Spent garnet slides down both sloping sides of a waterjet tank. They end 828 mm short of the middle; from there the jets of two sweep pipes, 760 mm to each side, wash it over the flat floor to the middle. A pipe there must draw it off, evenly along the tank.

- Datum: middle of the tank's length, on the pipe's axis, 67 mm above the floor.
- The end walls' inner faces are at ±1497 mm. Each has a 50 mm port on the axis; slurry leaves through one of them.
- Four ribs cross the tank at ±380 and ±1140 mm, each with a 61.3 mm hole for the pipe.
- Grit is a fraction of a millimetre, with board chips up to about 10 mm.
- Always under water; joined to stainless walls.
- 24 a year.

DN50 stainless tube, 60.3 × 3 mm, passes the ribs' holes with half a millimetre all round and welds to the end walls in like metal. Cut to 2994 mm, it fits between them.

Garnet arrives from both sides and meets under the pipe, so the holes look straight down, 37 mm above the floor: eight of them at 380 mm pitch. They fall at ±190, ±570, ±950 and ±1330 mm. That puts two places in each bay between ribs and one in each end bay, and none behind a rib.

At 13 mm a hole passes the chips. Together the holes open 8 × 133 = 1060 mm², less than half of the bore's 2320 mm². With larger holes, those nearest the outlet would take most of the flow and the far end would silt up.

Inflow and friction lower the pressure in the bore by about 2.3 velocity heads on the way to the outlet. Holes drilled right through would make sixteen openings. The farthest would then work under some 2.3 heads and the nearest under 4.6, so the nearest would take √(4.6 / 2.3) = 1.4 times as much. With eight openings the farthest work under some 11.6 heads and the nearest under 13.9. As √(13.9 / 11.6) = 1.09, the places differ by less than a tenth, whichever end is the outlet. The pump pays for this in suction: at 1 m/s in the bore, 13.9 heads are 0.7 m of water, where sixteen openings would take 0.2 m.

The part in CadQuery (millimetres):

```python
"""Suction pipe."""

import cadquery as cq


def row(count, pitch, middle=0):
    return [middle + pitch * (k - (count - 1) / 2) for k in range(count)]


TANK_X = 1497
PIPE_D, PIPE_WALL = 60.3, 3  # DN50
SUCTION = (13, row(8, 380))


def make_tank_pipe(d, places):
    """From end wall to end wall, drilled from below."""
    pipe = (
        cq.Workplane("YZ")
        .workplane(offset=-TANK_X)
        .circle(PIPE_D / 2)
        .circle(PIPE_D / 2 - PIPE_WALL)
        .extrude(2 * TANK_X)
    )
    # one wall only: with twice the openings the far end would draw too little
    holes = (
        cq.Workplane("XY")
        .pushPoints([(x, 0) for x in places])
        .circle(d / 2)
        .extrude(-PIPE_D)
    )
    return pipe.cut(holes)


result = make_tank_pipe(*SUCTION)
```
